- Covers the front half of a luggage robot's base, round the wheels and sensors. It has to slide off forward for service, with nothing to unplug.
- Datum: the floor under the middle of the drive axle.
- Below: a rubber bumper, top at 45 mm, 274 mm out at each side and 484 mm ahead. It must lead the skirt.
- Tyres: 200 mm across, 50 wide, centred 220 mm to each side on the axle line.
- Support: four posts with tops at 152 mm, at 233 mm to each side and 200 ahead, and at 126 to each side and 438 ahead. M5 threads.
- Looking out at 114 mm height: two 26 mm sensor heads 155 mm to each side, and a 30 mm stop button in the middle. Their brackets' faces are 462 mm ahead.
- A dark band, 502 mm wide, stands on top from 155 mm up. A matching rear cover meets this one at the axle line.
- Knocks from shoes and cases. 50 a year.

A cover this large, at fifty a year, suits vacuum-formed 3 mm ABS. The walls lean in by 2.5°, so it leaves the tool. At its lower edge it is 540 mm wide and reaches 470 mm ahead, which leaves the bumper 4 mm proud at the sides and 14 mm in front.

The flat top sits on the posts at 152 mm, with 6.6 mm holes for M5 screws. Its middle is routed out. Beside the wheels the opening widens to 249 mm from the middle, 4 mm outside the tyre, so the rim passes the wheel as the skirt slides forward.

The holes have the same task: 28 mm for the sensors and 32 mm for the button leave 1 mm all round. Half a wheel arch, its crown 120 mm above the floor, is cut into each side. The rear edge stops 0.25 mm short of the axle line, which gives half the seam.

The model, in CadQuery:

```python
"""Front skirt."""

import math
import cadquery as cq

WALL = 3  # formed ABS
LEAN = 2.5  # degrees by which the skirt's sides lean in; it is also the draft of the tool
SLOPE = math.tan(math.radians(LEAN))
SHELL_GAP = 0.5
BASE_W, BASE_L, BASE_R = 540, 940, 95
SKIRT_Z, SKIRT_TOP, SHOULDER_R = 46, 155, 12
SKIRT_OPENING, WHEEL_NOTCH = (446, 846, 45), (498, 344)
ARCH_TOP, ARCH_R, ARCH_FOOT_R, ARCH_FLANK = 120, 72, 40, 54
SENSOR_Z = 114
SONAR_X = 155
SONAR_PORT, STOP_PORT = 28, 32  # in the skirt, which slides off over the heads
CLEAR = {3: 3.4, 4: 4.5, 5: 5.5, 6: 6.6, 8: 9}  # ISO 273 medium clearance holes
SKIRT_SIDE_POST = (233, 200)
SKIRT_END_POST = (126, 438)
HANDS = (1, -1)

SKIRT_POSTS = [(h * x, -y) for x, y in (SKIRT_SIDE_POST, SKIRT_END_POST) for h in HANDS]


def shell_holes(plane, points, diameter):
    """Plugs that cut the drilled holes of a formed shell."""
    return (
        cq.Workplane(plane)
        .workplane(offset=-WALL - 1)
        .pushPoints(points)
        .circle(diameter / 2)
        .extrude(2 * WALL + 2)
    )


def skirt_body(inset=0.0, below=0.0):
    shrink = inset - below * SLOPE
    outline = (
        cq.Sketch()
        .rect(BASE_W - 2 * shrink, BASE_L - 2 * shrink)
        .vertices()
        .fillet(BASE_R - shrink)
    )
    return (
        cq.Workplane("XY", origin=(0, 0, SKIRT_Z - below))
        .placeSketch(outline)
        .extrude(SKIRT_TOP - inset - SKIRT_Z + below, taper=LEAN)
        .faces(">Z")
        .edges()
        .fillet(SHOULDER_R - inset)
    )


def wheel_arch():
    """The wheel arch in (y, z): a round crown on two flanks that flare out at the skirt's edge."""
    apex = ARCH_TOP + ARCH_R * (1 / math.cos(math.radians(ARCH_FLANK)) - 1)
    foot = SKIRT_Z - 2
    half = (apex - foot) / math.tan(math.radians(ARCH_FLANK))
    return (
        cq.Workplane("YZ", origin=(-BASE_W, 0, 0))
        .polyline([
            (-half - 40, foot - 10), (half + 40, foot - 10), (half + 40, foot), (half, foot),
            (0, apex), (-half, foot), (-half - 40, foot),
        ])
        .close()
        .extrude(2 * BASE_W)
        .edges("|X")
        .filter(lambda e: abs(abs(e.Center().y) - half) < 0.01)
        .fillet(ARCH_FOOT_R)
        .edges("|X")
        .edges(">Z")
        .fillet(ARCH_R)
    )


def skirt_opening():
    width, length, radius = SKIRT_OPENING
    depth = WALL + 2
    plane = cq.Workplane("XY", origin=(0, 0, SKIRT_TOP + 1 - depth))
    notch = plane.rect(*WHEEL_NOTCH).extrude(depth)
    return (
        plane.rect(width, length)
        .extrude(depth)
        .edges("|Z")
        .fillet(radius)
        .union(notch)
        .edges("|Z")
        .filter(lambda e: abs(abs(e.Center().y) - WHEEL_NOTCH[1] / 2) < 0.01)
        .fillet(8)
    )


# the skirt's front face at the height of the sensors, looking out
front = cq.Plane(
    origin=(0, -(BASE_L / 2 - (SENSOR_Z - SKIRT_Z) * SLOPE), SENSOR_Z),
    xDir=(1, 0, 0),
    normal=(0, -1, SLOPE),
)
top = cq.Plane(origin=(0, 0, SKIRT_TOP), xDir=(1, 0, 0), normal=(0, 0, 1))

rear_half = (
    cq.Workplane("XY", origin=(0, -SHELL_GAP / 2, 0))
    .box(2 * BASE_W, BASE_L, 3 * SKIRT_TOP, centered=(True, False, True))
)

result = (
    skirt_body()
    .cut(skirt_body(WALL, 5))
    .cut(skirt_opening())
    .cut(wheel_arch())
    .cut(rear_half)
    .cut(shell_holes(front, [(h * SONAR_X, 0) for h in HANDS], SONAR_PORT))
    .cut(shell_holes(front, [(0, 0)], STOP_PORT))
    .cut(shell_holes(top, SKIRT_POSTS, CLEAR[6]))
)
```
